Four small DC motors in a cleaning robot, two for wheels and two for brushes, need the same first gear on their shafts.

- Shaft: 2 mm steel, knurled to 2.03 mm over 4.5 mm of length; no key or flat.
- Mates: moulded gears of module 0.5, pressure angle 20°, profile shift −0.4. One has 38 teeth at 12 mm centres and a 3.5 mm face, the other 56 teeth at 16.5 mm centres and a 3 mm face.
- Torque 5.6 mN m at peak, speed 5,600 rpm.
- Its place along the shaft may vary by a few tenths of a millimetre.
- Greased, inside a closed case beside a warm motor.
- 200,000 a year.

Both centre distances lead to ten teeth: 2 × 12 / 0.5 − 38 = 10. So few teeth would be undercut; a shift of +0.4 nearly removes that and matches the −0.4 of the mating gears. The diameter over the tips becomes 6.4 mm.

At most 1.1 mm remains between tooth root and bore. A plastic ring that thin would relax on a warm shaft and slip, so the pinion is free-cutting brass, turned from bar, reamed and hobbed. The teeth run the full length, which lets the hob pass out at both ends.

The bore is 2.0 mm over its last 2.8 mm, where the knurl bites with 0.03 mm, and opens slightly toward a lead-in. The tooth load is low: 5.6 mN m / 2.5 mm = 2.2 N. A length of 5 mm covers the wider mating face with 1.5 mm to spare for the pressing depth.

CAD program (CadQuery, mm):

```python
"""Pinion."""

import math
import cadquery as cq

DRAFT = 0.7
LEAD_IN = 0.3
LAND = 2.8


def tan(degrees):
    return math.tan(math.radians(degrees))


def polar(r, degrees):
    return r * math.cos(math.radians(degrees)), r * math.sin(math.radians(degrees))


PRESSURE_ANGLE, BACKLASH = 20, 0.08  # backlash in modules, on each gear
SHIFT = 0.4  # pinions are shifted out and their wheels in
FINE = 0.5
PINION_TEETH = 10
PINION_L = 5
PINION_BORE = 2


def teeth(count, module, shift, addendum=1.0):
    """An involute gear's outline, with a tooth on +x."""
    pitch = module * count / 2
    base = pitch * math.cos(math.radians(PRESSURE_ANGLE))
    root, tip = pitch + module * (shift - 1.25), pitch + module * (shift + addendum)
    involute = lambda r: math.sqrt((r / base) ** 2 - 1) - math.acos(base / r)
    half = lambda r: math.degrees((math.pi / 2 + 2 * shift * tan(PRESSURE_ANGLE) - BACKLASH) / count + involute(pitch) - involute(max(r, base)))
    middle = 0.6 * base + 0.4 * tip
    outline = cq.Workplane("XY").moveTo(*polar(root, -half(root)))
    for k in range(count):
        a = 360 * k / count
        if k:
            outline = outline.lineTo(*polar(root, a - half(root)))
        outline = (
            outline.lineTo(*polar(base, a - half(base)))
            .threePointArc(polar(middle, a - half(middle)), polar(tip, a - half(tip)))
            .lineTo(*polar(tip, a + half(tip)))
            .threePointArc(polar(middle, a + half(middle)), polar(base, a + half(base)))
            .lineTo(*polar(root, a + half(root)))
        )
    return outline.close()


# A hole along z with a lead-in at the mouth, drafted down to a straight land at its floor.
r = PINION_BORE / 2 + (PINION_L - LEAD_IN - LAND) * tan(DRAFT)
bore = (
    cq.Workplane("XZ")
    .polyline([
        (0, 0),
        (r + LEAD_IN, 0),
        (r, LEAD_IN),
        (PINION_BORE / 2, PINION_L - LAND),
        (PINION_BORE / 2, PINION_L),
        (0, PINION_L),
    ])
    .close()
    .revolve(360, (0, 0, 0), (0, 1, 0))
)

pinion = teeth(PINION_TEETH, FINE, SHIFT).extrude(PINION_L).cut(bore)

result = pinion
```
